- Two of these pins carry an instrument's lid and set the friction that holds it open; 3,000 are needed a year.
- Datum: the outer face of the fixed hinge bracket, 2 mm steel with a 4.2 mm hole on the hinge's axis.
- Outwards from there follow a nylon washer (1.6 mm, bore 6.4), the lid's arm (2 mm, hole 6.0), a second such washer, a steel shim (1 mm, bore 6.0) and four disc springs in series (12.5 x 6.2 x 0.35 mm).
- Each spring must be held at a height of 0.5 mm, where it gives 145 N, however hard the assembler tightens. The last spring bears outwards with its inner edge.
- The arm turns 95 degrees on the pin.
- Radial load: 53 N at worst, when the lid's knob is forced.
- Wiped with 70% ethanol.

The brake's force must not depend on the assembler's hand, so the pin is a hollow spacer with a head. An M4 screw through its 4.2 mm bore pulls its end hard against the bracket, and the length alone sets the springs: 1.6 + 2 + 1.6 + 1 + 4 x 0.5 = 8.2 mm under the head. Four springs in series share any error in that length.

I turn it from 8 mm bar of stainless 303, which cuts freely and stands the ethanol. The head keeps the bar's diameter. That reaches 0.9 mm beyond the springs' 6.2 mm bore, enough to catch the inner edge of the last one. It is 1.5 mm thick.

The body is 5.95 mm, so the arm's 6.0 mm hole turns on it with little play. The arm's middle is 2.6 mm from the bracket: 53 N x 2.6 mm / 15.5 mm³ = 9 MPa of bending, which the hollow section bears easily.

CAD program (build123d, mm):

```python
"""Hinge pin. Screwed tight against the hinge bracket; its length sets the disc springs."""

from build123d import *

HINGE_PIN = 6
NYLON_T, SHIM_T, HINGE_DISCS, HINGE_DISC_H = 1.6, 1, 4, 0.5  # 145 N on four nylon faces brake the lid with 0.65 N m
STEEL = 2
RUN = 0.05
HEAD_D = 8
PIVOT_BORE = 4.2
PIN_L, PIN_HEAD = 2 * NYLON_T + STEEL + SHIM_T + HINGE_DISCS * HINGE_DISC_H, 1.5


def turned(*outline):
    with BuildPart() as part:
        with BuildSketch(Plane.XZ):
            Polygon(*outline, align=None)
        revolve(axis=Axis.Z)
    return part.part


r, bore = (HINGE_PIN - RUN) / 2, PIVOT_BORE / 2

result = turned((bore, 0), (r, 0), (r, PIN_L), (HEAD_D / 2, PIN_L), (HEAD_D / 2, PIN_L + PIN_HEAD), (bore, PIN_L + PIN_HEAD))
```
